At the rear of a tracked carrier, an engine and a hydraulic pump stand on one base between the tracks.

- Datum: the rear cross member's rear face, forward positive. The member's top runs from 0 to 70. A second cross tube's top, at the same level, runs from -265 to -145. The base is welded to both.
- The pump hangs on an upright plate, 216 wide, that is welded on from -285 to -270. The pump is 210 across and ends at -378.
- A control valve stands on each side of the pump, from -378 to -298. It begins 125 from the middle, and reaches from below the tubes' top to 34 above it.
- The tracks end at -395. If the machine backs into a wall, the pump must not be hit.
- Engine: 100 kg, with bumps of 3 g. M10 foot bolts in two rows 196 apart, anywhere between -125 and -25, with nuts from below.
- Mud falls in from above and must not pile up.
- The payload's plane lies 20 above the tubes.
- 200 needed a year.

One flat plate of S235, 12 mm thick and 300 wide, joins both tubes and carries everything. It runs from -295 to 60. That leaves 10 mm behind the pump's upright plate, and 10 mm of the cross member's top, for welds.

Under the pump it narrows to a tongue 200 wide, which clears each valve by 25 mm and ends at -390, 12 mm past the pump. A wall meets the tracks first, then the tongue.

The feet get two slots of 120 x 11, from -135 to -15. They lie wholly over the gap between the tubes, so nuts can be reached from below. A 120 mm square window between them lets mud fall through.

That is also the weakest section: 158 mm of width is left across a 145 mm gap. At 3 g the engine puts 2.9 kN there, so 2.9 x 0.145 / 4 = 105 N m and 28 MPa.

The laser cuts all of it in one go, with rounded corners.

The model, in OpenSCAD:

```openscad
// Pump base.

$fn = 96;

eps = 0.01;

base_from = -295;
base_to = 60;
base_w = 300;
base_t = 12;
guard_from = -390;  // the base's tongue meets a wall before the pump can
guard_w = 200;
bay_x = -75;
bay_window = 120;
foot_y = 98;
foot_slot = [120, 11];

corner_r = 10;
guard_r = 20;
window_r = 20;

// A rounded rectangle between two x positions, centred on the x axis.
module rounded_rect(from, to, w, r) {
    translate([from + r, r - w / 2])
        offset(r = r)
            square([to - from - 2 * r, w - 2 * r]);
}

module slot(length, width) {
    hull()
        for (s = [-1, 1])
            translate([s * (length - width) / 2, 0])
                circle(d = width);
}

module outline() {
    // blends the inner corners between base and tongue
    offset(r = -corner_r) offset(delta = corner_r)
        union() {
            rounded_rect(base_from, base_to, base_w, corner_r);
            rounded_rect(guard_from, 0, guard_w, guard_r);
        }
}

difference() {
    linear_extrude(base_t)
        outline();

    translate([0, 0, -eps])
        linear_extrude(base_t + 2 * eps) {
            // lets dirt fall through
            rounded_rect(bay_x - bay_window / 2, bay_x + bay_window / 2, bay_window, window_r);

            // for the engine's feet
            for (s = [-1, 1])
                translate([bay_x, s * foot_y])
                    slot(foot_slot[0], foot_slot[1]);
        }
}
```
